Inside a drone's battery, each pole's current has to get from the circuit board at one end, over the cells, to the plug at the other: 6 A on average, 24 A in bursts. From the plug's back face, the board lies between 82.9 and 83.9 mm away and has a plated slot 6.6 x 0.7 mm, centred 12.4 mm above the plug's centre line. The plug's terminal is flat on its back face and reaches from 2 mm below that line to 4 mm above it. Over the insulated cells there are only 2 mm under the case's roof, and the cells need most of that to swell. The two poles run side by side, 8 mm apart between centres. Both ends are soldered. That makes 60,000 a year.

A round wire of useful section will not do here: 2.4 mm² of bare copper is already 1.75 mm thick and would fill the space that the cells need. The same copper as a flat strip, 6 x 0.4 mm, leaves 1.6 mm free. It also leaves 2 mm between the poles.

The path is about 99 mm long, which gives 0.0172 x 0.099 / 2.4 = 0.7 milliohm. That costs 0.03 W on average and 0.4 W in a burst.

The strip is blanked from copper and bent once, with an inner radius of 0.6 mm, one and a half times its thickness. One end passes the board's slot and stands 0.7 mm out behind it for the solder. The other turns down and lies on the plug's terminal over 6 mm. Tin plating makes both ends easy to solder. One shape serves both poles.

CAD program (FreeCAD, mm):

```python
"""Bus strip. Carries one pole from the board's slot over the cells, and down to the plug's terminal.
The plug's back face lies at x = 78 and its centre line at z = 40; y = 0 is the middle of the strip's own width."""

import math
import FreeCAD as App
import Part
from FreeCAD import Vector

PACK_START = 74
TAB_END = 162.6
BUS_W, BUS_T, BUS_R, BUS_Z, BUS_FOOT = 6, 0.4, 0.6, 52.2, 38  # 2.4 mm2 of copper; lying flat, it leaves the cells at least 1.6 mm to swell

PLUG_BACK = PACK_START + 4


def point(x, z):
    """A point on the strip's side face."""
    return Vector(x, -BUS_W / 2, z)


def line(start, end):
    return Part.LineSegment(start, end).toShape()


# both radii of the bend share one centre
bend_x = PLUG_BACK + BUS_T + BUS_R
bend_z = BUS_Z - BUS_R


def bend(radius):
    """The quarter turn from the upright leg to the flat one."""
    d = radius * math.sqrt(0.5)
    return Part.Arc(point(bend_x - radius, bend_z), point(bend_x - d, bend_z + d), point(bend_x, bend_z + radius)).toShape()


profile = Part.Wire([
    line(point(PLUG_BACK, BUS_FOOT), point(PLUG_BACK, bend_z)),
    bend(BUS_R + BUS_T),
    line(point(bend_x, BUS_Z + BUS_T), point(TAB_END, BUS_Z + BUS_T)),
    line(point(TAB_END, BUS_Z + BUS_T), point(TAB_END, BUS_Z)),
    line(point(TAB_END, BUS_Z), point(bend_x, BUS_Z)),
    bend(BUS_R),
    line(point(PLUG_BACK + BUS_T, bend_z), point(PLUG_BACK + BUS_T, BUS_FOOT)),
    line(point(PLUG_BACK + BUS_T, BUS_FOOT), point(PLUG_BACK, BUS_FOOT)),
])
strip = Part.Face(profile).extrude(Vector(0, BUS_W, 0))

result = strip
Part.show(result)
```
